- Grips the leads where they enter a robot's wrist, so that the joint's ±120° of turning never pulls on the plugs behind.
- Datum: the centre of a 30 mm bore, seen from outside.
- The bore has a groove 31 mm across and 5 mm wide.
- Leads, with the positions at which they run straight to their plugs: motor lead, 5 mm, at (-5.5, -5.5); encoder lead, 3 mm, at (6, -5.5).
- One 2.5 mm earth wire passes in at (-6, 1.5) and out again at (11.5, 1.5).
- The leads already have their plugs on, and these are larger than the leads.
- Greased cores, warm motor beside them.
- 400 a year.

The leads can't be threaded through closed holes, since their plugs are on. Each hole therefore has a 1 mm slit out to the rim, and the lead is pushed in sideways.

The part is a plain disc of constant thickness, cut by laser from 5 mm NBR sheet. NBR stands the grease, and there is no mould to pay for.

The disc is 31.4 mm across, 0.4 more than the groove. Pressed home, it is squeezed onto the leads and stands 0.5 mm deep in the groove all round, which holds it against a pull along the bore.

The holes are 0.4 mm smaller than their leads: 4.6 mm for the motor, 2.6 mm for the encoder and 2.1 mm twice for the earth wire. They lie at the given positions, so no lead bends before its plug.

The part in build123d (millimetres):

```python
"""Wrist grommet."""

import math
from typing import NamedTuple
from build123d import *

HALF_TURN = Rot(0, 0, 180)
CUT = Mode.SUBTRACT
WAYS = {"+x": (1, 0, 0), "-x": (-1, 0, 0), "+y": (0, 1, 0), "-y": (0, -1, 0), "+z": (0, 0, 1), "-z": (0, 0, -1)}


class Bore(NamedTuple):
    """A machined round room. Its mouth lies at the place, with z pointing out; a fit is finished and has a lead-in."""
    place: Location
    d: float
    depth: float
    fit: bool = False


def spots(way, level, at=((0, 0),)):
    """Places that face that way, at that level along its axis; at holds their other two coordinates."""
    k = "xyz".index(way[1])
    return [Location(Plane((*p[:k], level, *p[k:]), (0, 1, 0) if k == 0 else (1, 0, 0), WAYS[way])) for p in at]


def spot(way, level, *at):
    return spots(way, level, [at or (0, 0)])[0]


class Motor(NamedTuple):
    """Short-frame AC servo with a spring-applied 24 V brake and an absolute encoder. Its flange is z = 0 and its shaft points up."""
    watts: int
    side: float
    corner: float
    pilot: float
    pcd: float
    screw: int
    flange: float
    shaft: float
    shaft_l: float
    key: float
    end_thread: int
    frame_l: float
    brake_l: float
    encoder_l: float
    encoder_d: float
    grams: int

    @property
    def torque(self):
        """N m, continuous, at 3000 rpm. It gives three times as much at peak, and runs to 6000 rpm."""
        return self.watts / (3000 * math.tau / 60)


SERVO_400 = Motor(400, 60, 78, 50, 70, 4, 7, 14, 30, 5, 4, 66, 30, 22, 42, 1600)
SERVO_100 = Motor(100, 40, 52, 30, 46, 3, 5, 8, 18, 3, 3, 42, 23, 15, 34, 560)


class Gear(NamedTuple):
    """Sealed strain wave unit with its own crossed roller bearing; where a belt drives it, its input runs on bearings of its own.
    The arm has the long cup of the high-torque series, and the wrist the short one of the flat series, each with that series' torques.
    Its output face is z = 0; the other levels are depths under it."""
    series: str
    size: int
    ratio: int
    rated: float  # N m, for its full life at 2000 rpm
    continuous: float  # N m, the limit for the average torque
    peak: float
    od: float
    flange: tuple
    pcd: float
    count: int
    screw: int
    body: float
    proud: float
    length: float
    out_d: float
    out_pcd: float
    out_count: int
    out_screw: int
    shaft: float
    hollow: float
    dowels: tuple  # their holes in the output: diameter, circle and count
    grams: tuple  # housing, output, input

    @property
    def cup(self):
        """The flexspline's radius, and the level of its mouth."""
        return min(1.25 * self.size, self.out_d / 2 - 1), (11 if self.hollow else 3.5) - self.length


FLANGE_GEAR = Gear("flat", 17, 50, 11, 18, 23, 70, (3, 22.5), 64, 8, 3, 56, 3, 26.5, 57, 49, 6, 3, 18, 0, (3, 49, 1), (270, 220, 50))


class Plug(NamedTuple):
    """Keyed, latching crimp housing, small enough to be drawn through every tube and stub on its way."""
    wide: float
    deep: float
    aside: float


MAIN_PLUG, POWER_PLUG, ENCODER_PLUG = Plug(19, 13, -9), Plug(10, 8.5, -5.5), Plug(8, 6, 6)


def plugs_of(motor):
    """For power and encoder. The motors of the three main axes take the large power plug."""
    return MAIN_PLUG if motor.watts >= SERVO_400.watts else POWER_PLUG, ENCODER_PLUG


def motor_socket(motor, plug):
    """The two sockets lie side by side, in the side of the brake."""
    return spot("+x", motor.side / 2, plug.aside, -motor.frame_l - motor.brake_l / 2)


SMALL_LEAD = 5
ENCODER_LEAD = 3
EARTH_LEAD = 2.5
GROMMET_T, GROMMET_SQUEEZE, GROMMET_SLIT = 5, 0.4, 1


def grommet_groove(d, place, deep=1.5):
    """In a stub's bore: it holds the grommet against the harness's pull and push."""
    return Bore(place * Pos(0, 0, GROMMET_T), d + 2 * deep, GROMMET_T)


def grommet(d, leads):
    """Rubber disc for a stub's groove. Each lead (x, y, diameter) is pushed in through a slit, and is gripped when the disc is pressed home."""
    with BuildPart() as disc:
        with BuildSketch():
            Circle((d + GROMMET_SQUEEZE) / 2)
            for x, y, lead in leads:
                with Locations((x, y)):
                    Circle((lead - GROMMET_SQUEEZE) / 2, mode=CUT)
                    Rectangle(d / 2, GROMMET_SLIT, rotation=math.degrees(math.atan2(y, x)), align=(Align.MIN, Align.CENTER), mode=CUT)
        extrude(amount=GROMMET_T)
    return disc.part


BEND_OUT_X = 28
WRIST_HALF = BEND_OUT_X
FLANGE_OUT_Z = -74.5
WRIST_STUB_BORE = 30
WRIST_STUB_AT = spot("-x", -WRIST_HALF)
FLANGE_GEAR_AT = spot("-z", FLANGE_OUT_Z)
FLANGE_MOTOR_AT = FLANGE_GEAR_AT * Pos(0, 0, -FLANGE_GEAR.length) * HALF_TURN
WRIST_GROMMET_AT = WRIST_STUB_AT * Pos(0, 0, 2.5)
WRIST_GROOVE = grommet_groove(WRIST_STUB_BORE, WRIST_STUB_AT.inverse() * WRIST_GROMMET_AT, deep=0.5)
EARTH_IN, EARTH_OUT = (-6, -1.5), (11.5, -1.5)  # the earth lead's two holes, in the wrist's y and z; the grommet's x is that y, and its y is -z

places = [*[FLANGE_MOTOR_AT * motor_socket(SERVO_100, plug) for plug in plugs_of(SERVO_100)], Pos(0, *EARTH_IN), Pos(0, *EARTH_OUT)]
holes = [(WRIST_GROMMET_AT.inverse() * place).position for place in places]

result = grommet(WRIST_GROOVE.d, [(hole.X, hole.Y, d) for hole, d in zip(holes, (SMALL_LEAD, ENCODER_LEAD, EARTH_LEAD, EARTH_LEAD))])
```
